Pool staff lift the round filter out of our floor cleaner by hand, often dripping and full. It needs a carrying handle that folds flat to either side. 3,000 a year.

Datum: the filter's upright axis, and the flat caps on which the folded handle rests.
- Two 4 mm pins lie on one line across the filter, 2.3 above the caps. They are fixed in brackets whose outer faces, at the pins, are 103.4 from the axis; the handle turns on them outside the brackets. The pins have no heads and end 108.2 from the axis.
- The filter's round wall, 97.4 in radius and up to 98.6 over the caps, stands up between the brackets, higher than the folded handle.
- The closed lid lies 12.5 above the caps; over one of the pins its foam gasket hangs down to 7.5 above them.

Lifted, the filter weighs 1.4 kg, with 2 kg of dirt and up to 5 kg of water: allow 85 N. The handle gets wet, dropped and twisted.

To fold flat round a circular wall, the handle has to be a half ring. Its inner radius is 104, which leaves more than 5 to the filter's wall. It is injection moulded in polycarbonate, which is tough enough to be dropped.

- **Width:** the outer edge is half an ellipse, so the ring grows from 4 at the pivots to 12 at the crown, where the hand pulls.
- **Thickness:** 4.6, half of it on each side of the pivot line. It therefore rests flat on the caps on either side and stays well under the lid. Only the eyes stand higher, 6.8 above the caps, which leaves 0.7 under the gasket.
- **Pivots:** each end has a round eye 9 across and 4.3 thick, drilled 4.3 for the 4 mm pin. At 85 N each pin bears 42.5 / (4 × 4.3) = 2.5 MPa. A pull on the crown draws the ends inward, where the brackets stop them. Outward, pins without heads don't stop them: an eye slips off its pin when the ring spreads by 108.2 - 103.85 - 0.45 = 3.9, and about 1 N at the ends of so slender a ring does that. On such pins a twist or a drop can unhook the handle. The filter's designer is therefore asked for pins with heads 7 across and 2.4 thick, as stock round-headed grooved pins have, and with the heads' undersides 108.2 from the axis. Each eye, 4.3 thick, then has 108.2 - 103.4 = 4.8 between bracket and head. The heads stand 2.3 + 3.5 = 5.8 above the caps, lower than the eyes.

The long edges are rounded by 1.2 for the fingers.

CAD program (build123d, mm):

```python
"""The filter's handle, or bail, folded toward +y; its pins lie along x. The origin is on the filter's axis at the height of the pins, 2.3 above the caps.
CAP_TOP and BAIL_Z are heights above the pool's floor; only their difference counts here."""

import math
from build123d import *

FLOOR_PLANE = Plane.XY
END_PLANE = Plane.YZ
PIN_LOOSE = 4.3
CAP_TOP = 291
BAIL_R, BAIL_Z, BAIL_WIDTH = 106, CAP_TOP + 2.3, (4, 12)  # its width at the ends and in the middle


def slope(degrees):
    return math.tan(math.radians(degrees))


def peg(d, start, end, draft=0.0, at=(0, 0), plane=FLOOR_PLANE):
    """A round boss or pin, d across at its end and wider by draft toward its start."""
    foot = Plane(plane.from_local_coords((*at, start)), plane.x_dir, plane.z_dir * math.copysign(1, end - start))
    length = abs(end - start)
    return Solid.make_cone(d / 2 + length * slope(draft), d / 2, length, foot) if draft else Solid.make_cylinder(d / 2, length, foot)


def turned(profile):
    """The profile (radius, height) revolved about z."""
    return Solid.revolve(Face(Wire.make_polygon([(r, 0, z) for r, z in profile])), 360, Axis.Z)


drilled = True

inner, outer, crown = BAIL_R - BAIL_WIDTH[0] / 2, BAIL_R + BAIL_WIDTH[0] / 2, BAIL_R - BAIL_WIDTH[0] / 2 + BAIL_WIDTH[1]
with BuildPart() as bail:
    with BuildSketch():
        Ellipse(outer, crown)
        Circle(inner, mode=Mode.SUBTRACT)
        split(bisect_by=Plane.XZ, keep=Keep.BOTTOM)
    extrude(amount=BAIL_Z - CAP_TOP, both=True)
    fillet([edge for edge in bail.edges() if edge.length > BAIL_R], 1.2)
    add(peg(9, -BAIL_R - 3, BAIL_R + 3, 0, (0, 0), END_PLANE) & turned([(BAIL_R + way * (2.15 - abs(z) / 40), z) for way in (1, -1) for z in (-5 * way, 0, 5 * way)]))
    if drilled:
        add(peg(PIN_LOOSE, -BAIL_R - 3, BAIL_R + 3, 0, (0, 0), END_PLANE), mode=Mode.SUBTRACT)

result = bail.part
```
